A drone's spray tank, with its batteries on top, rests on brackets on the four legs. Design that bracket, one shape for all four corners; 4000 a year.

The leg is a 20 mm tube that leans 21.5° from upright, its top toward the tank. Datum: where its axis crosses the level of the tank's seat. The tank has an M5 thread, open downward, 48 mm inward from there. The leg has a 3.1 mm cross hole 16.6 mm further up, square to the plane in which it leans. The seat lies in a pocket 40 mm wide that ends 21 mm beyond the thread. The pocket is turned 11° from the plane in which the leg leans, one way at two corners and the other way at the other two.

Tank, spray, pump and batteries weigh about 16 kg. In a 5 g landing each bracket takes 200 N downward at the thread. The bracket slides on from the leg's lower end. Spray and wash water run over it.

The bracket is a sleeve on the leg with a level tab under the tank. At 4000 a year it is moulded, in PA6-GF30, whose glass fibres keep it fairly stiff when wet. It is symmetrical, so one mould serves all corners.

The tab is 5 mm thick. From the thread to the sleeve's wall is about 35 mm, so 200 N makes 7 N m. The tab alone, some 27 mm wide there, would see 7000 / (27 x 5² / 6) = 62 MPa. Two gussets underneath, 2.4 to 3.2 mm thick with their draft, bring that to an estimated 20 MPa, still to be tested.

The sleeve is 25 mm outside and runs 34 mm up the leg and 18 mm down from the tab's underside. The lower part backs the gussets. It is bored to 20.1 mm, and an M3 bolt through the leg's hole fixes its height. The tab's edges run parallel to the leg, so the part leaves the mould along the leg without a slide. The bolt's hole lies across that way and the tab's slants 21.5° to it, so both are drilled. Solid nylon 25 mm thick would cool slowly and sink, so two cores that meet inside the sleeve leave it a wall of about 3 mm. With 0.6° of draft they taper from 19.7 mm at the sleeve's ends to 19.2 mm in its middle, and a reamer takes the last 0.2 to 0.45 mm a side. The tab's hole is 5.5 mm.

The part in build123d (millimetres):

```python
"""Tank hanger. The origin is on the leg's axis at the tab's underside, 5.4 mm down the leg from the brief's datum; z runs up the leg, and x points away from the tank."""

import math
from typing import NamedTuple
from build123d import *

X, Y, Z = Vector(1, 0, 0), Vector(0, 1, 0), Vector(0, 0, 1)
SIDES = (1, -1)
CORNERS = ((1, 1), (-1, 1), (-1, -1), (1, -1))
FAR = 600
DRAFT = 1
RIB_DRAFT = 0.6
SLIP = 0.1  # play of a tube in its reamed socket
LEAD_IN = 0.5
DRILL_POINT = 118
CLEAR = {3: 3.4, 4: 4.5, 5: 5.5}
LEG_D = 20
SOCKET_D = 25
LEG_LEAN = 21.5
FLANGE_REACH = 16
HANGER_L, HANGER_T, HANGER_BOLT, HANGER_REACH = 34, 5, 22, 50
HANGER_SKIRT, GUSSET_T, GUSSET_Y = 18, 3, 7.5  # two gussets under the tab: about 20 MPa in a landing of 5 g
HANGER_CORE = 19.2  # across the sleeve's two cores where they meet; the reamer opens them to the leg's bore


def cos(angle):
    return math.cos(math.radians(angle))


def tan(angle):
    return math.tan(math.radians(angle))


LEVEL = Rot(0, LEG_LEAN, 0)  # the horizontal, in a leg's frame


class Bore(NamedTuple):
    """A drilled hole: depth is that of the full diameter, and the drill's point follows."""

    at: Vector
    along: Vector
    d: float
    depth: float
    mouth: float = 0
    reamed: bool = False
    thread: float = 0
    pitch: float = 0
    thread_depth: float = 0


def socket(at, along, tube, depth):
    """The bore for a tube, with a lead-in at its start; here it runs right through, and the leg with it."""
    return Bore(Vector(at), along, tube + SLIP, depth, mouth=tube + SLIP + 2 * LEAD_IN, reamed=True)


def across(at, way, d, width):
    """A hole right through something of that width, whose middle is at, drilled from the side that way points to."""
    return Bore(Vector(at) + way * (width / 2), -way, d, width)


def spot(place, x=0, y=0, z=0):
    return (place * Pos(x, y, z)).position


def heading(place, way):
    return spot(place, *way) - place.position


def facing(at, way):
    return Plane(Vector(at), z_dir=way).location


def four(x, y):
    return [(i * x, j * y) for i, j in CORNERS]


def outline(points, radius=0, inset=0):
    if sum(a[0] * b[1] - a[1] * b[0] for a, b in zip(points, [*points[1:], points[0]])) < 0:
        points = points[::-1]
    with BuildSketch() as flat:
        Polygon(*points, align=None)
        if inset:
            offset(amount=-inset, kind=Kind.INTERSECTION)
        if radius:
            fillet(flat.vertices(), radius)
    return flat.sketch


def oblong(length, width, radius=0, x=0, y=0):
    return outline([(x + u, y + v) for u, v in four(length / 2, width / 2)], radius)


def level(z, way=1):
    """The sketch plane at that height, looking up or down."""
    return Plane((0, 0, z), X, Z * way)


def turned(profile, place=Pos(), mode=Mode.ADD):
    """Revolves (diameter, z) points about the z axis of place."""
    revolve(place * (Plane.XZ * outline([(d / 2, z) for d, z in profile])), Axis(place.position, heading(place, Z)), mode=mode)


def peg(at, way, d, length, draft=DRAFT, mode=Mode.ADD):
    """A round boss or cored hole that is d across at its start and widens along way."""
    turned([(0, 0), (d, 0), (d + 2 * length * tan(draft), length), (0, length)], facing(at, way), mode)


def rib(top, z, depth, draft=RIB_DRAFT, mode=Mode.ADD):
    """A wall whose rectangular top (length, width, x, y) lies at z, and which thickens on its way down (up, if depth is negative)."""
    length, width, x, y = top
    grow = abs(depth) * tan(draft)
    with Locations((x, y, z - depth / 2)):
        Wedge(length + 2 * grow, abs(depth), width + 2 * grow, grow, grow, length + grow, width + grow, rotation=(math.copysign(90, depth), 0, 0), mode=mode)


def drill(holes):
    for hole in holes:
        first = hole.thread or hole.d
        mouth = [(hole.mouth + 2, -1), (first, (hole.mouth - first) / 2)] if hole.mouth else [(first, 0)]
        thread = [(first, hole.thread_depth), (hole.d, hole.thread_depth)] if hole.thread else []
        point = hole.depth + hole.d / 2 / tan(DRILL_POINT / 2)
        turned([(0, mouth[0][1]), *mouth, *thread, (hole.d, hole.depth), (0, point)], facing(hole.at, hole.along), Mode.SUBTRACT)


CROSS_HOLE = 3.1  # close on an M3 cross bolt
BOLT_SEAT = SOCKET_D + 0.5  # length of the cross hole, just over the sleeve's diameter there
HANGER_HOLES = [socket((0, 0, HANGER_L), -Z, LEG_D, HANGER_L + HANGER_SKIRT + 1), across((0, 0, HANGER_BOLT), Y, CROSS_HOLE, BOLT_SEAT), Bore(spot(LEVEL, -HANGER_REACH), heading(LEVEL, Z), CLEAR[5], HANGER_T + 1)]


def leaning_flange(points, way, thick):
    """A level plate, above (1) or below (-1) the origin, whose edges run along the leg so that it leaves the mould."""
    with BuildPart() as flange:
        rim = [(x * cos(LEG_LEAN), y) for x, y in points]
        extrude(level(-way * 30, way) * outline(rim, 7), 70, taper=DRAFT)
        extrude(LEVEL * oblong(FAR, FAR), way * thick, mode=Mode.INTERSECT)
    return flange.part


def tank_hanger_blank():
    tip, root = spot(LEVEL, -HANGER_REACH - 2, 0, 1), spot(LEVEL, -GUSSET_Y, 0, 1)
    with BuildPart() as gussets:
        for side in SIDES:
            rib((2 * HANGER_REACH, GUSSET_T - 0.6, -HANGER_REACH, side * GUSSET_Y), -HANGER_SKIRT, -HANGER_REACH)
        extrude(Plane.XZ * outline([(tip.X, tip.Z), (root.X, root.Z), (root.X, 1 - HANGER_SKIRT), (-LEG_D / 2, 1 - HANGER_SKIRT)]), FAR, both=True, mode=Mode.INTERSECT)
        peg((0, 0, -HANGER_SKIRT), Z, SOCKET_D, HANGER_SKIRT + 10, RIB_DRAFT)
        split(bisect_by=Plane(LEVEL), keep=Keep.BOTTOM)
    with BuildPart() as piece:
        peg((0, 0, HANGER_L), -Z, SOCKET_D, HANGER_L + 10, RIB_DRAFT)
        split(bisect_by=Plane(LEVEL), keep=Keep.TOP)
        add(leaning_flange([(FLANGE_REACH, -8), (FLANGE_REACH, 8), (4, 16), (-HANGER_REACH - 9, 10), (-HANGER_REACH - 9, -10), (4, -16)], 1, HANGER_T))
        add(gussets.part)
        for way in (Z, -Z):
            peg(Z * (HANGER_L - HANGER_SKIRT) / 2, way, HANGER_CORE, (HANGER_L + HANGER_SKIRT) / 2, RIB_DRAFT, Mode.SUBTRACT)
    return piece.part


blank = tank_hanger_blank()
holes = HANGER_HOLES

with BuildPart() as piece:
    add(blank)
    drill(holes)

result = piece.part
```
